Three hinge pins in a crane's grapple and its linkage must not wander sideways, and one of these closes each end of each pin. The pins are 50, 70 and 80 mm in diameter, and every end has an M10 thread in its centre. The 70 mm pin runs in a bush of 82 mm outside diameter, which must be held as well. It also has a grease nipple, 9 mm across its flats, 22 mm from the centre, and a grease gun's nozzle has to reach it. Beside the 80 mm pin a moving link passes 61 mm from the axis, so nothing may stand out farther than that. Screw heads should not project. Side forces are small. Slurry and grit get everywhere. At six to a machine, 24 are needed a year.

One disc for all three pins saves two part numbers, so it is sized by the largest demands: 94 mm across and 8 mm thick. It overlaps the 82 mm bush by 6 mm all round and the 80 mm pin by 7. Its radius of 47 mm stays 14 mm clear of the passing link.

The centre hole is countersunk for an M10 flat-head screw. The countersink goes 5.7 mm deep, and 8 mm leaves 2.3 mm of straight hole under it.

A 15 mm hole at 22 mm gives access to the nipple. It leaves about 3 mm of steel to the countersink. On the other two pins it simply stays empty, and on the 50 mm pin it reaches past the pin's edge, where it can collect grit.

The disc is profile-cut from S355 plate, then countersunk and painted black.

The part in CadQuery (millimetres):

```python
"""Pin disc."""

import cadquery as cq

DISC_T = 8
DISC_D = 94
KNUCKLE_NIPPLE = (0, 22)
DISC_SINK = 22.4  # for ISO 10642 M10


def make_pin_disc():
    return (
        cq.Workplane("XY")
        .circle(DISC_D / 2)
        .extrude(DISC_T)
        .faces(">Z")
        .workplane(origin=(0, 0, DISC_T))
        .cskHole(11, DISC_SINK, 90)
        .pushPoints([KNUCKLE_NIPPLE])
        .hole(15)
    )


result = make_pin_disc()
```
